Please design the body of a robot's wrist joint; three go into each arm, so 600 a year. It holds gear and motor on one axis and hangs from the link before it by a side port square to that axis.

Heights are from the output flange's outer face. That flange is 100 across and 7 thick, and a 2 mm rubber band covers the gap up to 16.
- Gear, 90 across, and motor carrier, on a 75 pilot: seated at 36 by eight M4 screws on an 82 circle, which enter 8 mm.
- Side port: face 55 from the axis, centred at 83.5, 100 across. Pilot bore 70, eight M4 threads on an 82 circle, the first at 22.5°. A 5 mm pin, standing 5 out of the mating flange, swings 15° on that circle to its stop at 54° and must be locked there. Both angles run counterclockwise from the cap's side, seen from outside.
- Rear cap: three M3 screws on an 87 circle, the first above the port. Its joint crosses the axis at 127.5 and rises 10° toward the port.

Peak torque is 107 N m, with 300 N of weight. Dusty air.

A barrel with a side neck and a hollow inside suits a sand casting with a core. A356 casts well at a 4 mm wall, and a pattern with its core box is all the tooling that 600 a year need. It is machined from its three mouths, but for one cross thread, and powder-coated.

A mounting ring, 10 thick with a 75 bore, stands inside at 36. Gear and motor carrier screw against it from the output side. Behind it the room opens to 92 across for motor and wiring.

The port's face is 12 thick, for full M4 threads. Between the two bolts nearest the cap it thins to 9, where the 92 room cuts into it. The holes of these two, 11.1 deep, stop 0.6 short of the room, and those of the next four 0.9; a shifted core can open all six, so threadlocker must seal their bolts against dust. At 107 N m its outermost bolts see about 2 x 107 / (8 x 0.041) = 650 N, far below their preload. A curved groove, 5.2 wide, takes the pin, and an M4 thread through the wall behind it takes a set screw.

The slanted rear face passes 3.7 mm above the port's rim; a level one at 127.5 would cut into it. The cap screws need 10 mm bosses, thicker than the wall, so the core carries a chill at the two that stand away from the port. The neck blends into the barrel with a 7 mm radius.

CAD program (CadQuery, mm):

```python
"""Small housing."""

import math
import cadquery as cq

METRIC = {3: (0.5, 2.5), 4: (0.7, 3.3)}  # pitch, core
EDGE = 0.5
PILOT_DEPTH = 6
RUBBER = 2
SEAM_GAP = 0.8
CAP_FLOOR = 3
CAP_SCREWS = (0, 120, 240)  # angles from the port
GROOVE_PLAY = 0.2  # of a lock pin in its groove
PORT_TAPER = 3  # a port narrows by this much a side toward the barrel's axis

# z runs from the output flange's outer face to the cap, x toward the side port
d, front, rear, port = 100, 83.5, 70, 55
wall, ring, band, gap, blend, port_t, pilot = 4, 7, 9, 5.5, 7, 12, 70
n, m, pcd, key_screw, washer_t = 8, 4, 82, 16, 0.8
twist, lock, lock_long, lock_bolt, lock_m = 15, 5, 12, 0, 4
cap, slant, cap_pcd, cap_m, cap_screw_length = 26, 10, 87, 3, 10
boss, boss_deep = 5, 11
gear_od, gear_rise, hub = 90, 19, 6
carrier_flange, carrier_d, ring_t = 4, 75, 10

r, top = d / 2, front + rear
seam = top - cap
seat = ring + hub + gear_rise + carrier_flange  # the housing's mounting ring
ring_end = seat + ring_t
bolts = [(k + 0.5) * 360 / n for k in range(n)]
lock_at = bolts[lock_bolt] + 0.7 * 360 / n  # the lock pin, between a keyhole and the next bolt
lock_out = lock_long - ring
groove = lock_out + 0.5
key_depth = key_screw - ring - washer_t
cap_engaged = cap_screw_length - CAP_FLOOR - SEAM_GAP


def polar(r, angle):
    return (r * math.cos(math.radians(angle)), r * math.sin(math.radians(angle)))


def around(pcd, angles):
    return [polar(pcd / 2, a) for a in angles]


def turned(points, axis_start=(0, 0, 0), axis_end=(0, 1, 0)):
    """A section on the XZ plane, turned about an axis in that plane."""
    return cq.Workplane("XZ").polyline(points).close().revolve(360, axis_start, axis_end)


def blind_thread(m, engaged, above=0):
    """The room of a blind tapped hole that goes down from z = 0: thread, tap drill and its point."""
    pitch, core = METRIC[m][0], METRIC[m][1] / 2
    thread = engaged + 1.5 * pitch
    deep = engaged + 3 * pitch + 0.2
    return turned([(0, above), (m / 2, above), (m / 2, -thread), (core, -thread), (core, -deep), (0, -deep - 0.36 * core)])


def seam_z(x):
    """Height of the slanted face between housing and cap; it rises toward the port."""
    return seam + x * math.tan(math.radians(slant))


def housing_skin(start, end):
    """Barrel and side port, blended."""
    barrel = turned([(0, start), (-r, start), (-r, end), (0, end)])
    neck = turned(
        [(0, front), (0, front + r - PORT_TAPER), (port, front + r), (port, front)],
        (0, front, 0), (1, front, 0),
    )
    return (
        barrel.union(neck)
        .edges().filter(lambda e: e.geomType() not in ("LINE", "CIRCLE"))
        .fillet(blend)
    )


def housing_room(out=5):
    """The cored room. It runs out past the three mouths."""
    inner, skirt, bore, end = r - wall, gear_od / 2 + 0.75, carrier_d / 2, seam_z(r) + out
    room = turned([
        (0, ring - out), (-skirt, ring - out), (-skirt, seat),
        (-bore - EDGE, seat), (-bore, seat + EDGE), (-bore, ring_end),
        (-inner + 2, ring_end), (-inner, ring_end + 2), (-inner, end), (0, end),
    ])
    chamber = (
        cq.Workplane("YZ").center(0, front).circle(r - PORT_TAPER - wall).extrude(port - port_t)
        .cut(cq.Workplane("XY").rect(3 * d, 3 * d).extrude(ring_end + 3))
    )
    mouth = cq.Workplane("YZ").center(0, front).circle(pilot / 2 - 3).extrude(port + out)
    room = room.union(chamber).union(mouth)

    for x, y in around(cap_pcd, CAP_SCREWS):  # bosses for the cap screws, run out to the wall along the pull
        if abs(y) > 1:
            web = [(x - boss, y), (x + boss, y), (x + boss + 2, y * 1.3), (x - boss - 2, y * 1.3)]
        else:
            web = [(x, -boss), (d, -boss), (d, boss), (x, boss)]
        base = cq.Workplane("XY", origin=(0, 0, seam_z(x) - boss_deep))
        post = base.moveTo(x, y).circle(boss).extrude(top + out)
        rib = base.polyline(web).close().extrude(top + out)
        room = room.cut(post.union(rib))
    return room


def lock_cuts(face):
    """The groove in a port's face and the thread through its wall"""
    half = (lock + GROOVE_PLAY) / 2
    start, middle, end = (lock_at - share * twist for share in (1, 0.5, 0))
    outer, inner = pcd / 2 + half, pcd / 2 - half
    slot = (
        cq.Workplane(face)
        .moveTo(*polar(outer, start))
        .threePointArc(polar(outer, middle), polar(outer, end))
        .tangentArcPoint(polar(inner, end), relative=False)
        .threePointArc(polar(inner, middle), polar(inner, start))
        .tangentArcPoint(polar(outer, start), relative=False)
        .close()
        .extrude(-groove)
    )
    # the set screw crosses the groove just behind the pin
    up, side = polar(1, lock_at - math.degrees(math.asin((lock + lock_m + GROOVE_PLAY) / pcd)))
    lock_wall = r - pilot / 2 + 3
    screw = cq.Workplane(cq.Plane(
        origin=(port - lock_out / 2 - 1, -(r + 1) * side, front + (r + 1) * up),
        xDir=(1, 0, 0),
        normal=(0, -side, up),
    )).circle(lock_m / 2).extrude(-(lock_wall + 2))
    return slot.union(screw)


housing = housing_skin(ring + gap, top).cut(housing_room())

# slanted seam to the cap
tilt = math.radians(slant)
seam_plane = cq.Plane(
    origin=(0, 0, seam),
    xDir=(math.cos(tilt), 0, math.sin(tilt)),
    normal=(-math.sin(tilt), 0, math.cos(tilt)),
)
housing = housing.cut(cq.Workplane(seam_plane).rect(3 * d, 3 * d).extrude(top))

# seat of the band
housing = housing.cut(cq.Workplane("XY").circle(r + 1).circle(r - RUBBER).extrude(ring + band))

# screw holes in the mounting ring
housing = housing.cut(
    cq.Workplane("XY", origin=(0, 0, seat - 1))
    .polarArray(pcd / 2, 0, 360, n).circle(m / 2).extrude(ring_t + 4)
)

# what is machined into the port's face: the pilot bore with its lead-in, the tapped circle and the lock
port_face = cq.Plane(origin=(port, 0, front), xDir=(0, 0, 1), normal=(1, 0, 0))
housing = housing.cut(turned(
    [(port, front), (port, front + pilot / 2 + EDGE), (port - EDGE, front + pilot / 2),
     (port - PILOT_DEPTH, front + pilot / 2), (port - PILOT_DEPTH, front)],
    (0, front, 0), (1, front, 0),
))
port_thread = blind_thread(m, key_depth).val()
for x, y in around(pcd, bolts):
    place = port_face.location * cq.Location(cq.Vector(x, y, 0))
    housing = housing.cut(cq.Workplane(obj=port_thread.moved(place)))
housing = housing.cut(lock_cuts(port_face))

# cap screws
for x, y in around(cap_pcd, CAP_SCREWS):
    housing = housing.cut(blind_thread(cap_m, cap_engaged, above=2).translate((x, y, seam_z(x))))

result = housing
```
